Two of these members tie the track modules of an electric orchard carrier together and carry its body; four are needed a year. Measured from the middle, each ends at ±624 mm against an 8 mm steel flange. It carries 40 mm wide body rails at ±560 mm (held by M6 screws into the rails' lower slots), M6-screwed stop plates at ±606 mm and M8 battery rods at ±376 mm, and it rests on lengthwise frame members at ±430 mm, with at most 50 mm of height between those and the body. In a shock each track pushes up with 2.5 kN at 740 mm, while the body presses down with 2.0 kN at each rail and the batteries with 0.5 kN at ±182 mm, all outdoors in mud and rain.

The ends are welded to steel flanges, so I saw the member from S235 rectangular tube, 80 x 40 x 3 mm and 1,248 mm long. It lies flat: 40 mm fits the height, and the 80 mm width takes two screws side by side under each rail, 44 mm apart.

The worst section is at the battery rods. The moment is 2.5 x 364 - 2.0 x 184 = 542 N m. With the holes taken out, the section modulus is about 6.5 cm³, so the stress is 83 MPa against a yield of 235.

Screws and nuts must be reached from below. Each 6.6 mm rail hole in the upper wall has a 14 mm hole under it that passes an M6 head. Each 9 mm rod hole has a 24 mm one that passes a socket for the nut. The stop plates are screwed from above, into M6 threads in the upper wall. The tube is powder-coated after welding, with the whole frame. Silicone plugs close the M6 threads meanwhile, or the powder would clog them. The powder hardly reaches the tube's inside, which the lower holes open to mud and spray; coating alone would leave that steel bare. So once the frame has cooled from the oven, cavity wax is sprayed in through those holes, toward the middle and both ends. The plugs stay in until it has dried, since wax in the threads would keep threadlocker from holding the stop plates' screws. Each year the wax is looked at through the same holes, and renewed where it has worn off.

The part in CadQuery (millimetres):

```python
"""Cross member. It runs along Z, about its middle; its upper wall looks toward +Y.
After powder-coating, its inside gets cavity wax through the lower holes; the M6 threads stay plugged until that has dried."""

import cadquery as cq

P = 40
CLEAR = {3: 3.4, 4: 4.5, 5: 5.5, 6: 6.6, 8: 9, 10: 11, 12: 13}
BODY = 1160
RAIL_AT = (BODY - P) / 2
TUBE_W, TUBE_H, TUBE_WALL, TUBE_R = 80, 40, 3, 6
FLANGE = (160, 96, 8)
BODY_FIX = 22
RAIL_STOP_FIX = 26
MOUNT_U = 632
HOLD_X = 376


def holes(d, depth, points):
    return cq.Workplane("ZX").pushPoints(points).circle(d / 2).extrude(depth)


def corners(x, y, centre=(0, 0)):
    return sorted({(centre[0] + i * x, centre[1] + j * y) for i in (-1, 1) for j in (-1, 1)})


CROSS_L = 2 * (MOUNT_U - FLANGE[2])
CROSS_HOLES = {(CLEAR[6], 14): corners(RAIL_AT, BODY_FIX), (CLEAR[8], 24): corners(HOLD_X, 0)}  # screw hole above, tool hole below: along and across
RAIL_STOP_SCREWS = corners(BODY / 2 + RAIL_STOP_FIX, BODY_FIX)


def tube(length, width, height, wall, r):
    outside = cq.Workplane("XY").box(width, height, length).edges("|Z").fillet(r)
    inside = cq.Workplane("XY").box(width - 2 * wall, height - 2 * wall, length).edges("|Z").fillet(r - wall)
    return outside.cut(inside)


member = tube(CROSS_L, TUBE_W, TUBE_H, TUBE_WALL, TUBE_R)
for (upper, lower), points in CROSS_HOLES.items():
    member = member.cut(holes(upper, TUBE_H, points))
    member = member.cut(holes(lower, -TUBE_H, points))
member = member.cut(holes(6, TUBE_H, RAIL_STOP_SCREWS))

result = member
```
